Where a robot's cable sleeve reaches the elbow, its branches need a shield against knocks and spatter, which also holds the sleeve's end; 450 a year. Measured forward and up from the elbow's axis, the housing has a flat pad from 151 to 195 mm forward and 172 to 228 mm up, with M5 threads 182 mm forward at 186 and 214 mm up. The 38 mm sleeve is held by a clip with one M5 screw, 116 mm forward and 98 mm up, on the side toward the arm, and may pull with 50 N; the area to cover runs from about 110 to 195 mm forward and 100 to 245 mm up, and above that the housing rounds away inward.

The shield has to survive a blow and hang from two screws at its front edge, so it is 3 mm S235, laser-cut, bent once and powder-coated.

- The panel runs down past the pad to the clip's hole, so shield and sleeve holder are one piece.
- The clip lies 88 mm below the lower screw. Its 50 N makes 4.4 N m there, on a section of 82.5 × 3 mm beside the hole, or 36 MPa.
- The top 36 mm are bent inward by 50°. This follows the housing, closes the gap from above and stiffens the edge.
- The rear edge swells out to about 77 mm forward between the clip and the bend.
- Lower corners have 8 mm radius and the piece is tumbled, because cables and hands touch its edges.

CAD program (build123d, mm):

```python
"""Apron."""

import math
from collections import namedtuple
from build123d import *

J4_RISE = 200
LOUVRE_LONG = 52
LOUVRE_WIDE = 8
LOUVRE_HIGH = 4
WAYS = {"+X": (1, 0, 0), "-X": (-1, 0, 0), "+Y": (0, 1, 0), "-Y": (0, -1, 0), "+Z": (0, 0, 1), "-Z": (0, 0, -1)}


def spot(way, level, u=0, v=0):
    """The point at level along an axis; u and v are the other two of x, y, z."""
    return {"X": (level, u, v), "Y": (u, level, v), "Z": (u, v, level)}[way[-1]]


def seat(way, level, u=0, v=0, turn=0):
    """A frame at that point, with its z toward way and its x along u."""
    return Location(Plane(spot(way, level, u, v), spot(way, 0, 1, 0), WAYS[way])) * Rot(0, 0, turn)


def polar(r, angle, at=(0, 0)):
    return (at[0] + r * math.cos(math.radians(angle)), at[1] + r * math.sin(math.radians(angle)))


def cornered(*corners):
    """The outline of a polygon whose corners (u, v, r) are rounded."""
    circles = []
    for k, (u, v, r) in enumerate(corners):
        here = Vector(u, v)
        a, b = ((Vector(*corners[j][:2]) - here).normalized() for j in (k - 1, (k + 1) % len(corners)))
        centre = here + (a + b) * (r / abs(a.cross(b).Z))
        circles.append((centre.X, centre.Y, r if a.cross(b).Z < 0 else -r))
    return circles


def tangents(circles):
    """For each circle, the angles at which the outline meets it and leaves it."""
    leave = [math.degrees(math.atan2(b[1] - a[1], b[0] - a[0]) - math.acos((a[2] - b[2]) / math.dist(a[:2], b[:2]))) for a, b in zip(circles, circles[1:] + circles[:1])]
    return [(a, a + (b - a) % 360 - 360 * (c[2] < 0)) for c, a, b in zip(circles, leave[-1:] + leave, leave)]


def outline(circles, axis="Z", level=0, inset=0):
    if len(circles) == 1:
        return Wire.make_circle(circles[0][2] - inset, Plane(seat("+" + axis, level, *circles[0][:2])))
    arcs = [[spot(axis, level, *polar(c[2] - inset, t, c)) for t in (a, (a + b) / 2, b)] for c, (a, b) in zip(circles, tangents(circles))]
    edges = []
    for c, arc, following in zip(circles, arcs, arcs[1:] + arcs[:1]):
        edges += [Edge.make_three_point_arc(*arc)] if c[2] else []
        edges.append(Edge.make_line(arc[2], following[0]))
    return Wire(edges)


Panel = namedtuple("Panel", "shape holes taps flanges louvres", defaults=[(), (), (), ()])
Flange = namedtuple("Flange", "a b angle panel")
Sheet = namedtuple("Sheet", "t r panel")


def rounds(points, d):
    return [[(*p, d / 2)] for p in points]


def edge_frame(flange):
    return Pos(*flange.a) * Rot(0, 0, math.degrees(math.atan2(flange.b[1] - flange.a[1], flange.b[0] - flange.a[0])))


def bend_height(sheet, flange):
    return sheet.t + sheet.r if flange.angle > 0 else -sheet.r


def panels(sheet, panel=None, at=Location()):
    """Each panel with its place in the folded piece."""
    panel = panel or sheet.panel
    yield panel, at
    for flange in panel.flanges:
        h = bend_height(sheet, flange)
        yield from panels(sheet, flange.panel, at * edge_frame(flange) * Pos(0, 0, h) * Rot(flange.angle, 0, 0) * Pos(0, 0, -h))


def louvre_hood(z):
    """The room under a louvre that opens toward +y."""
    a, b, h = LOUVRE_LONG / 2, LOUVRE_WIDE / 2, LOUVRE_HIGH
    p = [(-a, -b, z), (a, -b, z), (a, b, z), (-a, b, z), (a - h, b, z + h), (h - a, b, z + h)]
    return Solid(Shell([Face(Wire.make_polygon([p[k] for k in side])) for side in ((3, 2, 1, 0), (0, 1, 4, 5), (1, 2, 4), (2, 3, 5, 4), (3, 0, 5))]))


def fold(sheet):
    """Adds the panels, bends, holes and louvres to the part that is being built."""
    for panel, at in panels(sheet):
        holes = [outline(hole) for hole in panel.holes] + [outline([(u, v, m / 2)]) for u, v, m in panel.taps]
        extrude(at * Face(outline(panel.shape), holes), sheet.t, dir=Plane(at).z_dir)
        for flange in panel.flanges:
            edge, long = Plane(at * edge_frame(flange)), math.dist(flange.a, flange.b)
            side = Face(Wire.make_polygon([edge.from_local_coords(p) for p in ((0, 0, 0), (long, 0, 0), (long, 0, sheet.t), (0, 0, sheet.t))]))
            revolve(side, Axis(edge.from_local_coords((0, 0, bend_height(sheet, flange))), edge.x_dir * flange.angle), abs(flange.angle))
        if panel.louvres:
            with Locations(*[at * Pos(*p) for p in panel.louvres]):
                add(louvre_hood(sheet.t))
                add(louvre_hood(0), mode=Mode.SUBTRACT)


APRON_SCREWS = [(182, J4_RISE - 14), (182, J4_RISE + 14)]


def tab(long, high, r=3):
    return cornered((0, 0, 0), (long, 0, 0), (long, high, r), (0, high, r))


APRON_CLIP = (116, 98)
APRON = Sheet(3, 3, Panel(
    cornered((108, 248, 0), (108, 160, 20), (76, 142, 3), (108, 80, 8), (196, 96, 8), (196, 248, 0)),
    rounds(APRON_SCREWS + [APRON_CLIP], 5.5), flanges=[Flange((108, 248), (196, 248), -50, Panel(tab(88, 36, 6)))]))

with BuildPart() as apron:
    fold(APRON)

result = apron.part
```
